Job: at both ends of a linear module's carriage, press a steel sealing strip back down onto its magnets, and keep dust from being carried in.

Datum: the middle of the ledge that the part sits on, with z = 0 on the ledge and x pointing away from the carriage.
- The ledge has two sides, from y = ±18 to ±29, and is 14 mm long. M3 threads, 4 mm deep, are at x = 0, y = ±23.5.
- Between the sides the way is open, 36 mm wide.
- The strip is 34 mm wide and 0.15 mm thick. At the outer end of the ledge it must lie flat, with its top at z = -4.85. Toward the carriage it climbs, reaching about z = -1.6 at the ledge's inner end.
- A plate may cover the carriage at z = 7.
- The strip slides past at up to 200 mm/s, unlubricated.

Six per machine, 360 a year.

A part that rubs dry on thin steel should wear itself, not the strip, so it is acetal. The shape is a bar with two steps and a groove, which mills quickly from sheet.

The bar is 14 × 58 mm and 6.5 mm thick. It bridges the two ledges and stays 0.5 mm below any plate on the carriage. Its underside lies at ledge height, so the climbing strip clears it.

Only a 5 mm long nose at the outer end reaches down, by 4.6 mm. It stops 0.25 mm above the lying strip: it catches the strip as soon as that lifts, but does not press on it all the time. At 35.6 mm the nose covers the strip's whole width and still drops into the 36 mm way. Its lower edges have 0.8 mm chamfers, of which 0.3 mm is left on the higher inner lip, so the strip runs in over a slope. Two countersunk M3 holes hold it.

Beneath a bare nose, grains under 0.25 mm would ride in on the strip. So a groove runs across the middle of its underside, 2 mm wide and 2.5 mm deep, for a felt strip 3 mm high, which stands 0.5 mm proud and wipes the steel. The strip, which begins to climb here, squeezes it by about 0.27 mm at the groove's outer edge and 0.41 mm at the inner one. The felt is cut 2.5 mm wide and pressed in dry, since glue hardly holds on acetal; once it is full of dust, it is pulled out and replaced.

The groove and its two 1.5 mm lips take up the nose's 5 mm. At the inner face the strip has already climbed 0.35 mm, so the inner lip ends 0.5 mm higher than the outer one, and stays 0.4 mm clear of the strip.

The part in build123d (millimetres):

```python
"""Deflector. Its nose presses the strip back onto the magnets, and holds a felt that wipes it.
z counts from the module's underside here: the ledge, the brief's z = 0, lies at z = 73."""

import math
from types import SimpleNamespace
from build123d import *

CLEARANCE = {3: 3.4, 4: 4.5, 5: 5.5, 6: 6.6}
SUNK_HEAD = 6.72  # ISO 10642 M3
HEIGHT = 68
MGW12H = SimpleNamespace(name="MGW12H", length=60.4, steel=45.6, holes=28, grams=103)
WING_LEDGE = HEIGHT + 5
TOP = HEIGHT + 12
WING = 11
MOUNT_INSET = 6.5
RUB_BEVEL = 0.8
DEFLECTOR_LENGTH, DEFLECTOR_TOP, NOSE, NOSE_LOW = 14, TOP - 0.5, 5, HEIGHT + 0.4
FELT_WIDTH, FELT_SINK, LIP_RISE = 2, 2.5, 0.5  # the felt's groove, and how much higher the lip on its inner side ends
SERVO_400 = SimpleNamespace(side=60, pilot=50, circle=70, screw=5, flange=7, case=63, brake=0, cap=22, shaft=14, shaft_length=30, outlet=48, leads=2, crown=(2.5, 3))
NARROW = SimpleNamespace(half=30, seat=47.5, body=49, nut=40, mounts=(30, 43), clamp=16.5, housing=62, flange=8, coupling=(34, 34), servo=SERVO_400, runner=MGW12H, prefix="")
NZ = (0, 0, -1)
BOTH = (-1, 1)
STANDING = (Align.CENTER, Align.CENTER, Align.MIN)


def trace(corners):
    """The lines and arcs (start, end, radius) round corners (u, v) or (u, v, radius); a positive radius turns left."""
    turns = []
    for before, (u, v, *r), after in zip([corners[-1], *corners], corners, [*corners[1:], corners[0]]):
        a, b = math.atan2(v - before[1], u - before[0]), math.atan2(after[1] - v, after[0] - u)
        turn = (b - a + math.pi) % math.tau - math.pi
        radius = r[0] if r else 0
        back = radius * math.tan(abs(turn) / 2)
        turns.append(((u - back * math.cos(a), v - back * math.sin(a)), (u + back * math.cos(b), v + back * math.sin(b)), math.copysign(radius, turn)))
    path = []
    for turn, following in zip(turns, [*turns[1:], turns[0]]):
        path += [turn, (turn[1], following[0], 0)]
    return [step for step in path if math.dist(step[0], step[1]) > 1e-6]


def outline(corners):
    with BuildLine(mode=Mode.PRIVATE) as rim:
        for start, end, radius in trace(corners):
            RadiusArc(start, end, -radius) if radius else Line(start, end)
    return Face(Wire(rim.edges()))


def rectangle(u0, u1, v0, v1, radius=0):
    return [(u0, v0, radius), (u1, v0, radius), (u1, v1, radius), (u0, v1, radius)]


def holes(mouths, into, d, depth, lead_in=0):
    with Locations(*[Plane(mouth, z_dir=into) for mouth in mouths]):
        Cylinder(d / 2, depth, align=STANDING, mode=Mode.SUBTRACT)
        if lead_in:
            Cone(d / 2 + lead_in, d / 2, lead_in, align=STANDING, mode=Mode.SUBTRACT)


def countersunk(mouths, into, through, below=0):
    holes(mouths, into, CLEARANCE[3], through, lead_in=(SUNK_HEAD - CLEARANCE[3]) / 2 + below)


def strip_way(s):
    """Half of the gap between the carriage's wings."""
    return s.half - 1 - WING


def deflector_holes(s, middles, z):
    return [(x, side * (s.half - MOUNT_INSET), z) for x in middles for side in BOTH]


def deflector_outline(s):
    return rectangle(-DEFLECTOR_LENGTH / 2, DEFLECTOR_LENGTH / 2, 1 - s.half, s.half - 1, 1)


def nose_outline(s):
    return rectangle(DEFLECTOR_LENGTH / 2 - NOSE, DEFLECTOR_LENGTH / 2, 0.2 - strip_way(s), strip_way(s) - 0.2)


def felt_outline(s):
    """The groove runs across the nose's middle, from side to side."""
    middle = (DEFLECTOR_LENGTH - NOSE) / 2
    return rectangle(middle - FELT_WIDTH / 2, middle + FELT_WIDTH / 2, -strip_way(s), strip_way(s))


def inner_lip_outline(s):
    """From inside the nose's inner face to the middle of the groove."""
    return rectangle(0, (DEFLECTOR_LENGTH - NOSE) / 2, -strip_way(s), strip_way(s))


s = NARROW

with BuildPart() as deflector:
    with BuildSketch(Plane.XY.offset(WING_LEDGE)):
        add(outline(deflector_outline(s)))
    extrude(amount=DEFLECTOR_TOP - WING_LEDGE)
    with BuildSketch(Plane.XY.offset(NOSE_LOW)):
        add(outline(nose_outline(s)))
    extrude(amount=WING_LEDGE - NOSE_LOW)
    chamfer(deflector.edges().group_by(Axis.Z)[0], RUB_BEVEL)
    with BuildSketch(Plane.XY.offset(NOSE_LOW)):  # groove for the felt
        add(outline(felt_outline(s)))
    extrude(amount=FELT_SINK, mode=Mode.SUBTRACT)
    with BuildSketch(Plane.XY.offset(NOSE_LOW)):  # the strip already climbs under the inner lip
        add(outline(inner_lip_outline(s)))
    extrude(amount=LIP_RISE, mode=Mode.SUBTRACT)
    countersunk(deflector_holes(s, [0], DEFLECTOR_TOP), NZ, DEFLECTOR_TOP - WING_LEDGE)

result = deflector.part
```
